On our drill grinder a swivelling post, diameter 30, stands in a socket. It needs a shoulder that rests on the socket's top and limits how far the post can turn.

Datum: the post's axis and the socket's top face, which is 48 across. A hardened 5 mm peg stands 4 proud of that face at a radius of 19.5. The post may turn 35 degrees in all: from the middle setting 25 one way (clockwise from above) and 10 the other. A cross hole for a 6 x 40 spring pin goes through the post 15 above the face; at the middle setting it is in line with the peg.

The part carries a head of about 8 kg. If someone shoves the head's lever against the stop, 47 N·m arrives here. It turns under hand in gritty surroundings. Yearly need: 300.

The stop can be cut into the shoulder's own underside, where the peg is hidden from grit and needs no extra part. I turn a ring from 11SMnPb30, 50 across, 24 high and bored 30, then mill an arc slot in its lower face and blacken it.

The slot is 5.5 wide for the 5 mm peg and 5 deep, so the ring rests on the socket and not on the peg. Its length gives the peg 35 degrees and no more.

Against the stop the peg pushes with 47 / 0.0195 = 2.4 kN. On a contact of 4 x 5 mm that is 120 MPa, which this steel takes. The pin passes on 47 / 0.030 = 1.6 kN at each side of the post. With 10 mm walls, the 40 mm pin ends 5 mm inside the ring at both sides, so nothing sticks out at the hand.

The model, in CadQuery:

```python
"""Post collar. The post's axis is z, the socket's top face lies at z = 92, and at the middle setting the peg is on the -x side."""

from math import cos, degrees, radians, sin

import cadquery as cq

SOCKET_H = 92
POST_D = 30
COLLAR_D = 50
COLLAR_H = 24
PEG_D = 5
PEG_R = 19.5
PEG_ROOM = 5
SWIVEL = (-25, 10)
COLLAR_PIN = (0, 0, SOCKET_H + 15)


def polar(r, angle):
    return r * cos(radians(angle)), r * sin(radians(angle))


def peg_slot(r, start, sweep, width, z):
    """The outline of a slot in which a peg has room for the sweep and no more."""
    slack = degrees(SLOT_PLAY / 2 / r)
    a0, a1 = start + slack, start + sweep - slack
    middle = (a0 + a1) / 2
    inner, outer = r - width / 2, r + width / 2
    return (
        cq.Workplane("XY", origin=(0, 0, z))
        .moveTo(*polar(outer, a0))
        .threePointArc(polar(outer, middle), polar(outer, a1))
        .tangentArcPoint(polar(inner, a1), relative=False)
        .threePointArc(polar(inner, middle), polar(inner, a0))
        .tangentArcPoint(polar(outer, a0), relative=False)
        .close()
    )


SLOT_PLAY = 0.5

swivel_slot = peg_slot(
    PEG_R, 180 - SWIVEL[1], SWIVEL[1] - SWIVEL[0], PEG_D + SLOT_PLAY, SOCKET_H
).extrude(PEG_ROOM)

pin_hole = cq.Workplane("YZ", origin=COLLAR_PIN).circle(6 / 2).extrude(COLLAR_D, both=True)

collar = (
    cq.Workplane("XY", origin=(0, 0, SOCKET_H))
    .circle(COLLAR_D / 2)
    .extrude(COLLAR_H)
    .faces("<Z or >Z")
    .edges()
    .chamfer(1)
    .faces(">Z")
    .workplane()
    .hole(POST_D)
    .cut(swivel_slot)
    .cut(pin_hole)
)

result = collar
```
